Closes the upper mouth of a pipette's handle and guides its thumb button. Heights are above the handle's foot, the rest from its axis.

- Mouth: 25.7 mm wide, 13.35 mm to the front, 25.85 mm to the rear; rim at 112.3 mm on the axis, rising 0.14 mm per mm rearwards; seat 1.3 mm below the rim.
- A polished tube, 15 mm across, slides and turns through it.
- Two frame arms stand left and right, outer faces at 10.3 mm, tops at 100.5 mm. Each has an outside notch 0.6 mm deep from 95 to 98 mm. The handle's wall is at 12.3 mm.
- Tip release: its lug, 4.4 mm wide and reaching forward from 7.9 mm before the axis, rests upward against this piece at 105 mm, with 3.2 N. Its pad, 17 mm wide, passes in front; the rear face is an arc of 19.8 mm radius, 12.35 mm before the axis.
- Steam at 121 °C, ethanol. 50,000 a year, fitted by hand.

One moulding can be lid, bearing and stop. PP-GF30 stands steam and ethanol and is springy enough for snaps.

The deck follows the mouth with 0.1 mm of room and slopes with its rim. A neck reaches down to 105 mm, where its lower face stops the release lug. Its bore is 15.3 mm, 0.15 mm clear of the tube all round, and flares at the top. The front is cut away 17.4 mm wide for the pad, with 0.2 mm behind it.

Two legs, 6 mm wide and 1.0 to 1.2 mm thick, run down outside the arms. Their barbs catch in the notches, 0.1 mm below the upper edge. To pass the arm each barb springs out 0.5 mm over about 10.5 mm of free leg: 1.5 x 1.1 x 0.5 / 10.5² = 0.75% strain, low for this material. Forked slides in the mould form the barbs. A flat at the deck's rear end keeps the gate mark clear of the handle.

CAD program (FreeCAD, mm):

```python
"""Top insert."""

import math
import FreeCAD as App
import Part
from FreeCAD import Vector

HOOK = [(104.5, 13.8, 14.5, 15, 2.5, 2.3, 0.12, 0), (107.2, 13.8, 14.4, 19, 2.4, 2.3, 0.15, 0.3), (108.7, 13.8, 14.4, 25, 2.4, 2.3, 0.17, 1.9),
        (109.4, 13.8, 14.4, 31, 2.4, 2.3, 0.18, 6.8), (110, 13.8, 14.3, 37, 2.4, 2.3, 0.19, 15.8), (110.7, 13.8, 14.3, 39.5, 2.4, 2.4, 0.2, 16.5),
        (111.5, 13.8, 14.2, 35, 2.4, 2.6, 0.2, 8.8), (112.1, 13.6, 14, 30, 2.4, 2.5, 0.17, 2.4), (112.3, 13.2, 13.7, 26.5, 2.4, 2.3, 0.14, 0)]
DECK_Z, DECK_SLOPE, DECK_T = HOOK[-1][0], HOOK[-1][6], 1.3
DECK = (12.8, 13.3, 25.8, 2.4, 2.2)
WINDOW_W = 17.4
ARM_TOP = 100.5
ARM_OUT = 10.3
CATCH = 0.6
SLEEVE_D = 15
PAD_Y = -13.55
PAD_R = 21
PAD_T = 1.2
BUSH_Z = 105
DECK_FLAT = DECK[2] - 0.5  # at the top insert's rear end
deck = App.Placement(Vector(0, 0, DECK_Z), App.Rotation(Vector(1, 0, 0), math.degrees(math.atan(DECK_SLOPE))))


def section(z, half, front, back, full_front, full_back, slope=0, grow=0):
    """A rounded outline about the axis, which may slope."""
    points = []
    for k in range(24):
        t = math.radians(15 * k - 90)
        c, s = math.cos(t), math.sin(t)
        reach, full = (back + grow, full_back) if s > 0 else (front + grow, full_front)
        r = (abs(c) ** full + abs(s) ** full) ** (-1 / full)
        y = reach * r * s
        points.append(Vector((half + grow) * r * c, y, z + slope * y))
    curve = Part.BSplineCurve()
    curve.interpolate(Points=points[21:] + points[:21], PeriodicFlag=True, Parameters=[float(k) for k in range(25)])
    curve.setOrigin(4)  # the seam lies at the front, within the cut-out for the pad
    return Part.Wire([curve.toShape()])


def turned(*points):
    """Revolves (radius, height) points about the axis."""
    corners = [Vector(r, 0, z) for r, z in points]
    profile = Part.Face(Part.makePolygon(corners + corners[:1]))
    return profile.revolve(Vector(0, 0, 0), Vector(0, 0, 1), 360)


def prism(points, half):
    """Extrudes an (x, z) polygon to both sides of the XZ plane."""
    corners = [Vector(x, -half, z) for x, z in points]
    return Part.Face(Part.makePolygon(corners + corners[:1])).extrude(Vector(0, 2 * half, 0))


def pad_prism(half, bottom, front, back):
    """The room between two arcs that are concentric with the rear face of the tip release's pad."""
    centre = Vector(0, PAD_Y + PAD_R, bottom)
    ring = Part.makeCylinder(PAD_R + front, 40, centre).cut(Part.makeCylinder(PAD_R - back, 40, centre))
    return ring.common(Part.makeBox(2 * half, 30, 40, Vector(-half, -30, bottom)))


bore, barb = SLEEVE_D / 2 + 0.15, ARM_TOP - 2.6

plate = Part.Face(section(DECK_Z - DECK_T, *DECK, slope=DECK_SLOPE, grow=-0.05)).extrude(Vector(0, 0, DECK_T + 0.4))
rims = [e for e in plate.Edges if e.isClosed()]  # top and bottom
plate = plate.makeFillet(0.6, rims)
plate = plate.cut(Part.makeBox(40, 10, 20, Vector(-20, DECK_FLAT, BUSH_Z)))

# the bush ends within the plate
bush = turned((0, BUSH_Z), (8.8, BUSH_Z), (8.9, 107.2), (10.2, 107.7), (11.5, 109.9), (11.7, 114), (0, 114))
bush = bush.cut(Part.makeBox(40, 40, 20, Vector(-20, -20, 0)).transformed(deck.toMatrix()))

legs = []
for side in (1, -1):  # legs
    leg = [(ARM_OUT + 0.1, 111.5), (ARM_OUT + 0.1, barb), (ARM_OUT - CATCH + 0.1, barb), (ARM_OUT - CATCH + 0.1, barb - 0.8),
           (ARM_OUT + 0.1, barb - 2.5), (ARM_OUT + 1.1, barb - 2.5), (ARM_OUT + 1.3, 111.5)]
    legs.append(prism([(side * x, z) for x, z in leg], 3))

body = plate.multiFuse([bush] + legs).removeSplitter()
body = body.cut(turned((0, BUSH_Z), (bore + 0.4, BUSH_Z), (bore, BUSH_Z + 0.5), (bore, 108.3), (9.4, 108.9), (10.2, 110.3), (10.6, 116), (0, 116)))
body = body.cut(pad_prism(WINDOW_W / 2, BUSH_Z, 5, PAD_T + 0.2))

result = body.removeSplitter()
Part.show(result)
```
